A 5.9 t underwater vehicle hangs from one lug above its frame. Two of these members, one on each side, join the lug to the frame's middle cross beam. Design the member.

Take the vehicle's centreline and the beam's flat top as datum. The beam is 80 mm wide. The member's axis starts on it 530 mm from the centreline and leans inward at 22 degrees from plumb. The lug's seat is square to that axis, 820 mm along it, and measures 100 × 80 mm. Beam and lug are weldable aluminium.

The worst lift is 2 g with a plumb line, shared by the two members; others take any fore-and-aft pull. The gap in the foam round it is 122 mm wide, lengthwise. It goes to 6,100 m, about 62 MPa. Two a year.

Each member is a straight tie: 2 × 5,900 × 9.81 / 2 / cos 22° = 62.4 kN. Square box, 80 × 80 × 8 mm, matches the beam's width and the lug's thickness, so the welds run along full walls. It also leaves room in the foam's gap.

The material is 5052-H32, which welds well and resists the sea. At the flood holes the section is 2,304 − 2 × 12 × 8 = 2,112 mm², so the stress is 30 MPa. Beside a weld this alloy bears about 65.

Making it takes two saw cuts: 22 degrees at the foot, so that it stands flat on the beam, and square at the head.

A sealed box would be crushed, since the flat walls would see 62 × 64² / (2 × 8²) = 1,980 MPa. Two 12 mm holes right through, 160 mm from each end, let water in and most of the air out. About 0.6 L of air stays above the upper hole, and on deck as much water stays below the lower one. The air is pressed as hard as the sea outside, so it doesn't load the walls.

CAD program (build123d, mm):

```python
"""Lift strut. z runs up its leaning axis from the beam's top, 530 from the vehicle's centreline; +x is the side toward that centreline."""

from collections import namedtuple
from math import radians, tan
from build123d import *

PX, NX, PY, NY, UP, DOWN = (Vector(v) for v in ((1, 0, 0), (-1, 0, 0), (0, 1, 0), (0, -1, 0), (0, 0, 1), (0, 0, -1)))
BOX = 80
BOX_WALL = 8
FLOOD_HOLE = 12
STRUT_LEAN = 22
STRUT_LONG = 820
Bore = namedtuple("Bore", "at along d depth thread pitch")


def hole(at, along, d, depth):
    return Bore(Vector(at), Vector(along), d, depth, 0, 0)


def core(bore):
    return round(bore.d - bore.pitch + 0.001, 1) if bore.thread else bore.d


def drill(bores):
    """Takes the holes out of the part that is being built."""
    cutters = []
    for bore in bores:
        mouth = Plane(bore.at, z_dir=bore.along)
        for d, depth in {(core(bore), bore.depth), (bore.d, bore.thread)}:
            if depth:
                cutters.append(Solid.make_cylinder(d / 2, depth + 1, mouth.offset(-1)))
    add(cutters, mode=Mode.SUBTRACT)


def outline(points, plane=Plane.XY):
    """A face through (u, v) points; a third number rounds that corner."""
    with BuildSketch(plane) as sketch:
        Polygon(*[p[:2] for p in points], align=None)
        for u, v, *radius in points:
            if any(radius):
                fillet(sketch.vertices().sort_by_distance((u, v))[0], radius[0])
    return sketch.sketch


def slab(x, y, z, mode=Mode.ADD):
    """A block between (from, to) pairs."""
    add(Solid.make_box(*(abs(b - a) for a, b in (x, y, z)), Plane((min(x), min(y), min(z)))), mode=mode)


Member = namedtuple("Member", "long holes size wall mitres", defaults=(BOX, BOX_WALL, (0, 0)))


def flood(long, size=BOX, inset=60):
    return [hole((size / 2, 0, z), NX, FLOOD_HOLE, size) for z in (inset, long - inset)]


LIFT_STRUT = Member(STRUT_LONG, flood(STRUT_LONG, inset=160), mitres=(STRUT_LEAN, 0))
member = LIFT_STRUT

half, (start, end) = member.size / 2, (member.size / 2 * tan(radians(m)) for m in member.mitres)
with BuildPart() as piece:
    extrude(outline([(-half, -start), (half, start), (half, member.long + end), (-half, member.long - end)], Plane.XZ), half, both=True)
    inside = (member.wall - half, half - member.wall)
    slab(inside, inside, (-2 * member.size, member.long + 2 * member.size), Mode.SUBTRACT)
    drill(member.holes)

result = piece.part
```
